Six feet hold a laboratory shaker still on a smooth bench while its platform orbits at up to 1,200 rpm. This is the flexible body of one foot. Heights are from the bench.

- It is fixed for good to a brass hexagon stud, 10 mm across flats, which reaches from 7 to 22 mm high; the shaker's floor rests on its top. An M6 hole in its lower end, 12 mm deep, takes rubber too.
- A spanner needs at least 4 mm of bare hexagon.
- Each foot carries about 20 N of weight. With 3.6 kg on the platform at top speed, its share of the drive's sideways shake is 9 N, which the body's sway raises to 25 N if the feet give just 60 N/mm.
- It should grip by suction, yet give at least 60 N/mm sideways, so that the body does not sway in step with the platform.
- It meets water and 70% ethanol.
- 18,000 are needed a year.

Suction wants a thin, soft skirt; stiffness wants solid rubber. This foot has both. A sole 22 mm across sits in the middle, 0.5 mm above the skirt's edge. When the foot is pressed down, the skirt gives by that much and the sole stands on the bench.

Between sole and hexagon lie 6.5 mm of rubber. I estimate about 90 N/mm sideways for a seated foot, still to be tested. With 3.6 kg on the platform the body then sways at about 1,840 rpm, and at top speed a foot carries 9 / (1 − (1,200/1,840)²) = 16 N sideways. That is most of its weight, so on a wet bench the suction must help to hold it; this is to be tested too.

Round the sole a hollow 9 mm deep frees the skirt, which runs out to a 1 mm lip at 43 mm diameter. The domed outside narrows to an 18 mm hub that ends 17 mm up, so 5 mm of hexagon stays bare for the spanner.

The material is nitrile rubber of 70 Shore A, pressed round the stud's head in the mould. The mould parts at the rim.

The part in CadQuery (millimetres):

```python
"""Suction foot. Seated on six feet of 60 N/mm each, the body sways at about 1850 rpm, or 1500 with 3.6 kg on the platform: above top speed."""

import math

import cadquery as cq

BOTTOM_Z = 22
FOOT_D, FOOT_DOME_H, FOOT_HUB_D, FOOT_H = 43, 13, 18, 17  # rubber of 70 Shore A
SOLE_D, SOLE_GAP, CUP_DEPTH, LIP_W = 22, 0.5, 9, 1  # the cup gives, and its sole stands on the bench
STUD_FLATS, STUD_H, STUD_D = 10, 15, 6  # a spanner takes it above the rubber


def make_foot_stud():
    flat, corner = STUD_FLATS / 2, STUD_FLATS / math.sqrt(3)
    return (
        cq.Workplane("XY", origin=(0, 0, BOTTOM_Z - STUD_H))
        .polyline([
            (flat, -corner / 2),
            (flat, corner / 2),
            (0, corner),
            (-flat, corner / 2),
            (-flat, -corner / 2),
            (0, -corner),
        ])
        .close()
        .extrude(STUD_H)
        .cut(cq.Workplane("XY", origin=(0, 0, BOTTOM_Z - STUD_H)).circle(STUD_D / 2).extrude(2 * STUD_D))
    )


rim, hub, sole = FOOT_D / 2, FOOT_HUB_D / 2, SOLE_D / 2
foot = (
    cq.Workplane("XZ")
    .moveTo(hub, FOOT_DOME_H)
    .lineTo(hub - 0.3, FOOT_H)
    .lineTo(0, FOOT_H)
    .lineTo(0, SOLE_GAP)
    .lineTo(sole, SOLE_GAP)
    .lineTo(sole + 0.3, CUP_DEPTH)
    .lineTo(sole + 1.3, CUP_DEPTH)
    .radiusArc((rim - LIP_W, 0), 24)  # the hollow that sucks
    .lineTo(rim, 0)
    .lineTo(rim - 0.1, 0.8)
    .radiusArc((hub, FOOT_DOME_H), -24)
    .close()
    .revolve(360, (0, 0, 0), (0, 1, 0))
    .cut(make_foot_stud())
)

result = foot
```
